This shaft joins a machine's coupling to an encoder disc and turns at up to 4,000 rpm. Zero is the unit's mounting face, plus is rearward, in mm.

The tip is at −33.5. The coupling needs 15 diameter, a keyway 20 long, open at the tip, for a 5 × 5 key, and a DIN 471 circlip 2 from the tip. A rubber lip seal runs from −2.5 to 4.5. Two bearings of 15 bore and 9 width start at 9 and 34, with a loose spacer between; both are fitted from the rear. A 1 mm shim and a 15 × 1 circlip close each end of that stack. A brass hub, bored 10 H7, stands on a shim at 48.5; its bore is free to 58.8.

Loads: 100 N across at −23.5, 50 N along. Run-out 0.02 at most. Coolant, 0 to 60 °C; 10,000 a year.

Coolant and a rubbing lip call for a stainless steel that hardens, so I take 420. It is turned, the keyway is milled, the seal track is induction hardened to 50 HRC, and the shaft is ground between 60° centres, which keeps the diameters true to each other.

Bending peaks at the front bearing's centre: 100 N × 37 mm / 332 mm³ = 11 MPa, so the coupling's 15 mm is ample.

The bearing seats are 15.006, a light press. Between them the shaft drops to 14.8, so the front bearing, coming from the rear, slides freely between the two seats.

The hub's journal is 10.033. At the loosest sizes 0.013 of interference remains, and brass outgrowing steel takes about 0.004 of it at 60 °C, so the hub still grips. The square shoulder at 48.5 is the stop for the hub's shim. In a plain corner the grinding wheel leaves a round of 0.1 to 0.2, and a shim that fits the journal closely rides up on it by as much as that radius. So the journal has a groove against the shoulder, 1 wide and 9.6 in diameter, for the wheel to run out in, and the shim lies flat.

The part in CadQuery (millimetres):

```python
"""Shaft."""

import math
import cadquery as cq

LEAD = 0.5  # size of the bevels at the shaft's ends, shoulder and relief
SHAFT_D = 15
BEARING_W = 9
FRONT_BEARING_Z = 9
SPACER_L = 16
SHIM_T = 1
CLIP_T = 1
REAR_BEARING_Z = FRONT_BEARING_Z + BEARING_W + SPACER_L
HOUSING_END = REAR_BEARING_Z + BEARING_W
SHAFT_OUT = 33.5
KEY_W, KEY_DEPTH, KEY_L = 5, 3, 20  # DIN 6885, 5 x 5
CLIP_GROOVE_D = 14.3  # DIN 471 15 x 1
CLIP_GROOVE_W = 1.1
TIP_GROOVE_W = 1.15
TIP_COLLAR = 2
BEARING_SEAT_D = 15.006
RELIEF_D = 14.8
SHOULDER_Z, SHAFT_END = HOUSING_END + 5.5, HOUSING_END + 13.5
SEAT_OVERRUN = 1  # each seat reaches under the spacer
JOURNAL_D = 10.033
WHEEL_GROOVE_D, WHEEL_GROOVE_W = 9.6, 1  # the grinding wheel runs out here, so that the hub's shim lies flat on the shoulder
CENTRE_D = 3  # 60 degree centre for grinding
FRONT_CLIP_Z = FRONT_BEARING_Z - SHIM_T - CLIP_T
REAR_CLIP_Z = HOUSING_END + SHIM_T
GROOVES = (  # where each begins, and its width
    (TIP_COLLAR - SHAFT_OUT, TIP_GROOVE_W),
    (FRONT_CLIP_Z + CLIP_T - CLIP_GROOVE_W, CLIP_GROOVE_W),
    (REAR_CLIP_Z, CLIP_GROOVE_W),
)
RELIEF_FROM, RELIEF_TO = FRONT_BEARING_Z + BEARING_W + SEAT_OVERRUN, REAR_BEARING_Z - SEAT_OVERRUN


def slope(degrees):
    return math.tan(math.radians(degrees))


r, seat, relief, journal = SHAFT_D / 2, BEARING_SEAT_D / 2, RELIEF_D / 2, JOURNAL_D / 2
front, rear = FRONT_CLIP_Z + CLIP_T / 2, REAR_CLIP_Z + CLIP_T / 2
centre_depth = CENTRE_D / 2 / slope(30)
outline = [
    (0, centre_depth - SHAFT_OUT), (CENTRE_D / 2, -SHAFT_OUT),
    (r - LEAD, -SHAFT_OUT), (r, LEAD - SHAFT_OUT), (r, front), (seat, front),
    (seat, RELIEF_FROM), (relief, RELIEF_FROM + LEAD), (relief, RELIEF_TO - LEAD), (seat, RELIEF_TO),
    (seat, rear), (r, rear), (r, SHOULDER_Z - LEAD), (r - LEAD, SHOULDER_Z),
    (WHEEL_GROOVE_D / 2, SHOULDER_Z), (WHEEL_GROOVE_D / 2, SHOULDER_Z + WHEEL_GROOVE_W), (journal, SHOULDER_Z + WHEEL_GROOVE_W),
    (journal, SHAFT_END - 2 * LEAD), (journal - LEAD, SHAFT_END),
    (CENTRE_D / 2, SHAFT_END), (0, SHAFT_END - centre_depth),
]
shaft = cq.Workplane("XZ").polyline(outline).close().revolve(360, (0, 0, 0), (0, 1, 0))

for z, width in GROOVES:
    shaft = shaft.cut(
        cq.Workplane("XY", origin=(0, 0, z)).circle(SHAFT_D).circle(CLIP_GROOVE_D / 2).extrude(width)
    )

keyway = (
    cq.Workplane(cq.Plane(origin=(r, 0, -SHAFT_OUT), xDir=(0, 0, 1), normal=(1, 0, 0)))
    .slot2D(2 * KEY_L, KEY_W)  # the keyway runs out through the tip
    .extrude(-KEY_DEPTH)
)
shaft = shaft.cut(keyway)

result = shaft
```
